Top cover of a round floor robot. Millimetres; z from the floor, y forward from the centre.

- Rim: radius 82.5, on a ledge at z 53.5 with a 1 mm lip inside radius 80.8.
- Six chassis towers at (±57, 48), (±74, 6), (±41.5, −62), faces at z 44 in sockets 5.15 across, 1.5 deep; 2.2 tapping screws from below reach 8 further.
- Button: 34.8 across at y 45; its flange stops upward at z 54.5.
- Lift-out cup: oval, 101 × 60.8 at z 26.5, 118 × 62 at z 56.5, centred at y −12.5. Its lid is 124 × 68, from z 54.7 up; a tongue, 24 wide and narrowing to 14, hangs in front to z 35, hinge lugs behind (x ±14 to 27.5, each lower corner ramped by 2.1) to z 48.3.
- Air in: 46 × 4.4 at y 12.6, from a riser ending at z 23.6, topped by 2 mm foam.
- Air out: 21 × 6.4 at y −46.7, z 49.8, gasket leaning 13°; then down to the fan's gasket at z 44.3, inside 22 wide, back to y −76.6; the gasket is open in front, where the fan's flat cover lies at z 42.9.
- Brush spindles at (±53.5, 24) may rise 0.5 from z 30.3.
- Visible, coloured; 200,000 a year.

One piece has to cover the robot, hold the cup and close two air ways, so I mould it in ABS of its own colour, with walls of about 1.5 mm. The top is crowned by 2 mm and sinks in a soft dish toward the cup.

The well follows the cup's taper with 0.3 mm of room, which also gives the mould its draft. Two small ribs at its front leave only 0.05 mm, and so hold the cup against the outlet's gasket. That gasket lies on a seat leaning by 13 degrees; the two mould halves meet on a slant in its window, so no slide is needed. Pockets in front and behind clear tongue and hinge lugs.

Six bosses, 5 mm across at their ends, reach down to the towers and thicken upward for draft. Over each brush spindle a post of crossed ribs, 0.9 mm thick at its tip, ends at z 30.8. A solid post would sink in on the visible side. So would the bosses if their screw holes ended at z 53.5, soon after the screws: that is 3.3 mm under the top, over twice the wall. The holes therefore run up to z 55.2, which leaves 1.6 mm over them. A flat roof of the air way, at z 55, would be up to 2.6 mm thick and sink in too; so the roof follows crown and dish, 1.5 to 1.7 mm under them. The roots of the posts' ribs, the air way's walls and the bosses round their holes are still 1.35 to 1.9 mm thick, where about 0.9 is usual under such a wall; so the top also has a spark-eroded texture of about Ra 3 µm, to hide the faint marks that they leave. The upright faces of rim and well have too little draft for it, and stay smooth.

The model, in build123d:

```python
"""Deck."""

import math
from build123d import *

CUT, KEEP = Mode.SUBTRACT, Mode.INTERSECT
SIDES = (-1, 1)
WALL = 1.5
DRAFT = 0.8
CORNER_R, ROOT_R = WALL / 2, 0.4  # inside corners between walls, and at the roots of ribs and bosses
GATE_SINK = 0.6
GATE_POCKET = 5
GROOVE_Z = 53.5
DECK_R, DECK_EDGE_Z, CROWN_Z = 82.5, 56.4, 58.4
TOWERS = [(s * x, y) for x, y in ((57, 48), (74, 6), (41.5, -62)) for s in SIDES]  # six housing screws
TOWER_Z = 44
PILOT, PILOT_TOP = 1.75, 55.2  # the screw holes run on past the screws, so that the top doesn't sink in over them
BOSS_D = 5
BUTTON_Y, BUTTON_D = 45, 34.8
COLLAR_Z, COLLAR_D, COLLAR_FOOT_D, SLEEVE_Z = 61, 38, 41.6, 54.5
CUP_Y = -12.5
CUP_Z = 26.5
CUP_TOP = 56.5
WELL_GAP = 0.3
CUP_MOUTH, CUP_FOOT = (118, 62), (101, 60.8)
WELL_FOOT_R = 1.3  # it leaves the riser's gasket a flat seat
OPENING, OPENING_Y, SHELF_Z, DISH_Z = (126.2, 70.2), -13, 54.4, 55.8
DISH, DISH_Y, DISH_TOP, DISH_BLEND = (143.6, 81), -14.3, 59, 6
LUG = (14, 27.5)
LUG_Z = 48.3
CATCH_TIP_Z = 35
POCKET_W = (29, 16.5)  # the tongue's pocket in the deck, at its mouth and at its floor
SPOUT_W = 21
SPOUT_H = 6.4
SEAL_BAND = 3
SEAL_LEAN = 13
SLOT_Y = 12.6
INLET = (46, 4.4)
FOAM_SQUEEZED = 1.4
BRUSH_X = 53.5
BRUSH_Y = 24
BELT_Z = 31
BOWL_Z, KEEPER, KEEPER_GAP = BELT_Z - 0.7, (7, 0.9), 0.5  # a post of the deck stands over the floor of each spindle's pulley
SCROLL_TOP = 41.7
FAN_TOP = SCROLL_TOP + 1.2
PLENUM_W, PLENUM_Z, PLENUM_BACK = 22, FAN_TOP + FOAM_SQUEEZED, -76.6


def rounds(places, z0, z1, d0, d1=None, mode=Mode.ADD):
    """A boss, pin or hole at each place, d0 across at z0 and d1 at z1."""
    with Locations(*[(x, y, z0) for x, y in places]):
        if d1 is None:
            Cylinder(d0 / 2, z1 - z0, align=(Align.CENTER, Align.CENTER, Align.MIN), mode=mode)
        else:
            Cone(d0 / 2, d1 / 2, z1 - z0, align=(Align.CENTER, Align.CENTER, Align.MIN), mode=mode)


def pilots(places, mouth, floor):
    """Drafted holes for tapping screws, with a lead-in."""
    way = math.copysign(1, floor - mouth)
    with BuildPart(mode=Mode.PRIVATE) as pin:
        turned([(0, mouth), (PILOT / 2 + 0.3, mouth), (PILOT / 2, mouth + 0.4 * way), (PILOT / 2 - abs(floor - mouth) / 75, floor), (0, floor)])
    with Locations(*places):
        add(pin.part, mode=CUT)


def block(xs, ys, z0, z1, taper=0, both=False, place=Location(), mode=Mode.ADD):
    """A rib, pad or pocket of full size at z0 that tapers toward z1; both: also on the other side."""
    with BuildSketch(place * Plane.XY.offset(z0)) as plan:
        with Locations(*[(s * sum(xs) / 2, sum(ys) / 2) for s in (SIDES if both else (1,))]):
            Rectangle(xs[1] - xs[0], ys[1] - ys[0])
    extrude([face if z1 > z0 else -face for face in plan.sketch.faces()], abs(z1 - z0), taper=taper, mode=mode)


def turned(points, mode=Mode.ADD):
    """A body of revolution about z through (radius, z) points."""
    with BuildSketch(Plane.XZ) as section:
        Polygon(*points, align=None)
    revolve(section.sketch, Axis.Z, mode=mode)


def across(points, x0, x1, both=False, mode=Mode.ADD):
    """A prism through (y, z) points from x0 to x1; both: also on the other side."""
    for start in (x0, -x1) if both else (x0,):
        with BuildSketch(Plane.YZ.offset(start)) as section:
            Polygon(*points, align=None)
        extrude(section.sketch, x1 - x0, dir=(1, 0, 0), mode=mode)


def tapered(widths, z0, z1, y0, y1, places=(0,), mode=Mode.ADD):
    """A prism from y0 to y1 about each x of places, with one width at z0 and another at z1."""
    with BuildSketch(Plane.XZ.offset(-y0)) as section:
        with Locations(*[(x, 0) for x in places]):
            Polygon((-widths[0] / 2, z0), (widths[0] / 2, z0), (widths[1] / 2, z1), (-widths[1] / 2, z1), align=None)
    extrude(section.sketch, y1 - y0, dir=(0, 1, 0), mode=mode)


def blend(builder, radius=CORNER_R):
    """Rounds the corners in which the last feature meets the piece."""
    fillet(builder.edges(Select.NEW), radius)


def level(edges, z):
    """Those of the edges that lie flat at a height."""
    return edges.filter_by(lambda edge: all(abs(edge.position_at(t).Z - z) < 0.01 for t in (0, 0.3, 1)))


def blend_end(builder, z, radius=CORNER_R):
    """Rounds the edges that the last feature has at a height: its root, its top, or the floor of its hollow."""
    fillet(level(builder.edges(Select.LAST), z), radius)


def oval(size, y, z, grow=0):
    with BuildSketch(Plane.XY.offset(z)) as plan:
        with Locations((0, y)):
            SlotOverall(size[0] + 2 * grow, size[1] + 2 * grow)
    return plan.sketch


def cup_size(z):
    """Length and width of the cup's outside at a height."""
    return [foot + (mouth - foot) * (z - CUP_Z) / (CUP_TOP - CUP_Z) for foot, mouth in zip(CUP_FOOT, CUP_MOUTH)]


def tub(grow, z0, z1, mode=Mode.ADD):
    """The cup's tapered shape, grown all round."""
    loft([oval(cup_size(z), CUP_Y, z, grow) for z in (z0, z1)], ruled=True, mode=mode)


def seat_point(down, out=0):
    """The (y, z) of a point on the outlet's seat, so far down its slope and out from it."""
    lean = math.radians(SEAL_LEAN)
    return OPENING_BACK + down * math.sin(lean) + out * math.cos(lean), DISH_Z - down * math.cos(lean) + out * math.sin(lean)


ORIGIN = [(0, 0)]
BRUSHES = [(s * BRUSH_X, BRUSH_Y) for s in SIDES]
CUP_FRONT, CUP_BACK = CUP_Y + CUP_MOUTH[1] / 2, CUP_Y - CUP_MOUTH[1] / 2
OPENING_BACK = OPENING_Y - OPENING[1] / 2
OPENING_FRONT = OPENING_Y + OPENING[1] / 2
SEAT_X, SEAT_FOOT = SPOUT_W / 2 + SEAL_BAND + 0.05, seat_point(SPOUT_H + 2 * SEAL_BAND)
WINDOW_TOP, WINDOW_FOOT = seat_point(SEAL_BAND), seat_point(SEAL_BAND + SPOUT_H)
SILL_T, SILL_Z = 1.1, FAN_TOP + 0.1
WELL_Z = CUP_Z - WALL


def crown(edge_r, edge_z, apex_z, top):
    """The section of all that lies between a spherical cap and the height top."""
    with BuildSketch(Plane.XZ) as section:
        with BuildLine():
            TangentArc((0, apex_z), (edge_r, edge_z), tangent=(1, 0))
            Polyline((edge_r, edge_z), (edge_r, top), (0, top), (0, apex_z))
        make_face()
    return section.sketch


def plenum_outline(z, grow):
    front = OPENING_BACK + 0.5
    with BuildSketch(Plane.XY.offset(z)) as plan:
        with Locations((0, front)):
            Rectangle(PLENUM_W + 2 * grow, front - PLENUM_BACK + grow, align=(Align.CENTER, Align.MAX))
        fillet(plan.vertices().group_by(Axis.Y)[0], PLENUM_W / 2 - 1 + grow)
    return plan.sketch


def spindle_keeper():
    """A post of crossed ribs."""
    with BuildPart() as post:
        for angle in (0, 90):
            block((-KEEPER[0] / 2, KEEPER[0] / 2), (-KEEPER[1] / 2, KEEPER[1] / 2), BOWL_Z + KEEPER_GAP, DISH_TOP, -0.52, place=Location((0, 0, 0), (0, 0, angle)))
        blend(post, ROOT_R)
    return post.part


button, high = [(0, BUTTON_Y)], DISH_TOP + 1
hinge_pocket, hinge_z, pocket_z, sill = LUG[1] + 1.3, LUG_Z - 0.3, CATCH_TIP_Z - 0.6, WINDOW_FOOT[0] - SILL_T
with BuildPart() as deck:
    rounds(ORIGIN, GROOVE_Z, high, 2 * DECK_R)
    revolve(crown(DECK_R - WALL, DECK_EDGE_Z - WALL, CROWN_Z - WALL, GROOVE_Z), Axis.Z, mode=CUT)
    blend_end(deck, DECK_EDGE_Z - WALL)
    # Underside: plenum of the fan, well, the outlet's seat, pockets for hinge and catch, bosses, keepers of the brush spindles
    extrude(plenum_outline(PLENUM_Z, WALL - 0.1), DISH_TOP - PLENUM_Z, taper=-DRAFT)
    blend(deck, ROOT_R)
    # The plenum's roof follows the crown; the well, added next, closes it under the dish
    with BuildPart(mode=Mode.PRIVATE) as hollow:
        extrude(plenum_outline(PLENUM_Z, 0), DISH_TOP - PLENUM_Z, taper=DRAFT)
        revolve(crown(DECK_R - WALL, DECK_EDGE_Z - WALL, CROWN_Z - WALL, high), Axis.Z, mode=CUT)
        blend(hollow)
    add(hollow.part, mode=CUT)
    with BuildPart() as well:
        tub(WELL_GAP + WALL, WELL_Z, SHELF_Z)
        blend_end(well, WELL_Z, WELL_FOOT_R)
        loft([oval(OPENING, OPENING_Y, SHELF_Z - WALL, WALL), oval(OPENING, OPENING_Y, DISH_Z - 1.2, WALL), oval(DISH, DISH_Y, DISH_TOP - 1.2, WALL)], ruled=True)
        blend(well)
    across([(OPENING_BACK - 1.4, SHELF_Z), (OPENING_BACK + 0.2, SILL_Z), (CUP_BACK + 1, SILL_Z), (CUP_BACK + 1, SHELF_Z)], -SEAT_X - WALL, SEAT_X + WALL)
    block((SEAT_X, hinge_pocket + WALL), (OPENING_BACK - 1.6, CUP_BACK + 2), SHELF_Z, hinge_z - WALL, DRAFT, both=True)
    with BuildPart(mode=Mode.PRIVATE) as pocket:
        block((-POCKET_W[0], POCKET_W[0]), (CUP_FRONT - 2, OPENING_FRONT + 1.4), DISH_Z - 0.1, pocket_z - WALL, DRAFT)
        tapered((POCKET_W[0] + 4, POCKET_W[1] + 2.2), DISH_Z - 0.1, pocket_z - WALL, CUP_FRONT - 3, OPENING_FRONT + 2, mode=KEEP)
    add(pocket.part)
    rounds(TOWERS, TOWER_Z, DISH_TOP, BOSS_D, BOSS_D + 0.45)
    blend(deck, ROOT_R)
    rounds(button, SLEEVE_Z, DISH_TOP, BUTTON_D + 3.6)
    with Locations(*BRUSHES):
        add(spindle_keeper())
    # Top, with a spark-eroded texture: crown, collar of the button, dish round the cup
    revolve(crown(DECK_R + 1, DECK_EDGE_Z, CROWN_Z, high + 1), Axis.Z, mode=CUT)
    fillet(deck.faces().filter_by(GeomType.SPHERE).sort_by(Axis.Z)[-1].outer_wire().edges().filter_by(lambda e: e.length > DECK_R), 0.7)
    loft([oval(OPENING, OPENING_Y, DISH_Z), oval(DISH, DISH_Y, DISH_TOP)], ruled=True, mode=CUT)
    fillet(deck.edges(Select.NEW).filter_by(lambda e: e.bounding_box().min.Z > DISH_Z + 0.5), DISH_BLEND)
    rounds(button, CROWN_Z - 1.4, COLLAR_Z, COLLAR_FOOT_D, COLLAR_D)
    rounds(button, SLEEVE_Z, COLLAR_Z, BUTTON_D + 0.5, BUTTON_D + 0.7, CUT)
    rounds(button, SLEEVE_Z, SLEEVE_Z + 0.6, BUTTON_D + 1.5, BUTTON_D + 0.3, CUT)
    fillet(deck.edges().group_by(Axis.Z)[-1], 0.4)
    extrude(oval(OPENING, OPENING_Y, SHELF_Z), DISH_Z - SHELF_Z, mode=CUT)
    tub(WELL_GAP, CUP_Z, SHELF_Z, CUT)
    blend_end(deck, CUP_Z)
    # A dimple takes the vestige of the cup's gate
    rounds([(0, CUP_Y)], CUP_Z - GATE_SINK, CUP_Z, GATE_POCKET - 1, GATE_POCKET + 1, CUT)
    # Two ribs locate the cup opposite its seal
    with BuildPart():
        block((17, 20), (CUP_FRONT - 1, CUP_FRONT + 0.8), CUP_Z, SHELF_Z - 3, both=True)
        tub(0.05, WELL_Z, SHELF_Z, CUT)
    # The pockets are wider than the play that the tapered well leaves a cup on its way in, and a chamfer leads its foot past them
    block((SEAT_X, hinge_pocket), (OPENING_BACK, CUP_BACK + 4), DISH_Z, hinge_z, both=True, mode=CUT)
    across([(CUP_BACK - 1.5, hinge_z), (CUP_BACK + 1.5, hinge_z), (CUP_BACK + 1.5, hinge_z - 3.6)], SEAT_X, hinge_pocket, both=True, mode=CUT)
    with BuildPart(mode=Mode.PRIVATE) as pocket:
        block((-POCKET_W[0], POCKET_W[0]), (CUP_FRONT - 4, OPENING_FRONT), SHELF_Z, pocket_z, 0.6)
        tapered(POCKET_W, SHELF_Z, pocket_z, CUP_FRONT - 5, OPENING_FRONT + 1, mode=KEEP)
    add(pocket.part, mode=CUT)
    # Air ways: inlet in the well's floor; the leaning seat that backs the whole outlet gasket, and its window
    extrude(oval(INLET, SLOT_Y, WELL_Z), WALL, mode=CUT)
    across([seat_point(0), WINDOW_TOP, (OPENING_BACK - 0.5, WINDOW_TOP[1]), (OPENING_BACK - 0.5, DISH_Z)], -SEAT_X, SEAT_X)
    across([seat_point(0), SEAT_FOOT, (CUP_BACK + 4, SEAT_FOOT[1]), (CUP_BACK + 4, DISH_Z)], -SEAT_X, SEAT_X, mode=CUT)
    across([(CUP_BACK, WINDOW_FOOT[1]), (sill, WINDOW_FOOT[1]), (sill + 0.2, SILL_Z), (OPENING_BACK - 2, SILL_Z), (OPENING_BACK - 2, SHELF_Z - WALL), (CUP_BACK, SHELF_Z - WALL)],
           -SPOUT_W / 2, SPOUT_W / 2, mode=CUT)
    pilots(TOWERS, TOWER_Z, PILOT_TOP)

result = deck.part
```
